- Purpose: pivot of a drone arm's fold joint, which also clamps the joint's friction linings.
- Positions along the pin, from the outer face of the near cheek:
  - near cheek 0 to 4.2 mm, 10 mm bore
  - thrust plate 4.5 to 6 mm, 8.2 mm bore, keyed so that it can't turn
  - lining, 12 mm wide arm eye, lining: 6 to 20 mm, 8 mm eye bore
  - far cheek 20 to 26 mm, 8 mm bore, with a spring seat whose floor is at 23.5 mm
- Disc springs in that seat pull the pin by an M4 screw with 1,600 N, to press the thrust plate toward the far cheek.
- The pin must be held still while the screw is set; nothing may stand out of the near cheek.
- Flight adds 600 N across the pin. The arm swings 80°.
- Damp, muddy surroundings.
- Quantity: 300 a year.

The pin is both pivot and drawbar, so it needs a shoulder. A 9.95 mm journal, 4.5 mm long, fills the near cheek flush, and a 7.95 mm shank runs 18.5 mm beyond it. The shoulder meets the thrust plate on about 25 mm², so 1,600 N makes 64 MPa there. Round the M4 thread the shank keeps 37 mm², or 43 MPa. I turn it from 42CrMo4, which stands wear on the shank, where the eye turns, and nickel-plate it against rust.

The shank ends 0.5 mm short of the spring seat's floor, so the screw draws on the springs and never clamps pin to cheek. The thread is 12 mm deep. A slot 2 mm wide and 1.5 mm deep in the journal's end takes a screwdriver while the drag is set.

The model, in FreeCAD:

```python
"""Hinge pin."""

import math
import FreeCAD as App
import Part
from FreeCAD import Vector


def tan(degrees):
    return math.tan(math.radians(degrees))


PITCH = {3: 0.5, 4: 0.7, 5: 0.8, 6: 1, 8: 1.25}
TAP_DRILL = {3: 2.5, 4: 3.3, 5: 4.2, 6: 5, 8: 6.8}
LEAD_IN = 0.5
ROOT_W = 26
PIN_D = 8
PIN_PLAY = 0.05
LUG_W = 12
JOURNAL_D, PIN_SLOT, PIN_TAP, PIN_DRAW, SPRING_SEAT = 10, (2, 1.5), 12, 0.5, (12.5, 2.5)
LINING_T = 1
THRUST_T = 1.5
SHOULDER_Y, SPRING_Y = -LUG_W / 2 - LINING_T - THRUST_T, ROOT_W / 2 - SPRING_SEAT[1]


def tap_drill_depth(m, depth):
    return depth + 3 * PITCH[m]


def tapped(m, depth):
    """A blind tapped hole, from z = 0 down."""
    core, deep = TAP_DRILL[m] / 2, tap_drill_depth(m, depth)
    point = core / tan(59)
    thread = Part.makeCylinder(m / 2, depth, Vector(0, 0, -depth))
    drill = Part.makeCylinder(core, deep - depth, Vector(0, 0, -deep))
    drill_point = Part.makeCone(0, core, point, Vector(0, 0, -deep - point))
    return thread.multiFuse([drill, drill_point]).removeSplitter()


# From the shoulder at z = 0: the journal behind it, flush with the fork, and the shank before it.
journal, shank = (JOURNAL_D - PIN_PLAY) / 2, (PIN_D - PIN_PLAY) / 2
back, tip = -ROOT_W / 2 - SHOULDER_Y, SPRING_Y - PIN_DRAW - SHOULDER_Y

pin = Part.makeCylinder(journal, -back, Vector(0, 0, back))
pin = pin.multiFuse([
    Part.makeCylinder(shank, tip - LEAD_IN),
    Part.makeCone(shank, shank - LEAD_IN, LEAD_IN, Vector(0, 0, tip - LEAD_IN)),
]).removeSplitter()

pin = pin.cut(tapped(4, PIN_TAP).translated(Vector(0, 0, tip)))

# a screwdriver holds it while the drag is set
slot_w, slot_depth = PIN_SLOT
pin = pin.cut(Part.makeBox(JOURNAL_D, slot_w, slot_depth, Vector(-JOURNAL_D / 2, -slot_w / 2, back)))

result = pin.removeSplitter()
Part.show(result)
```
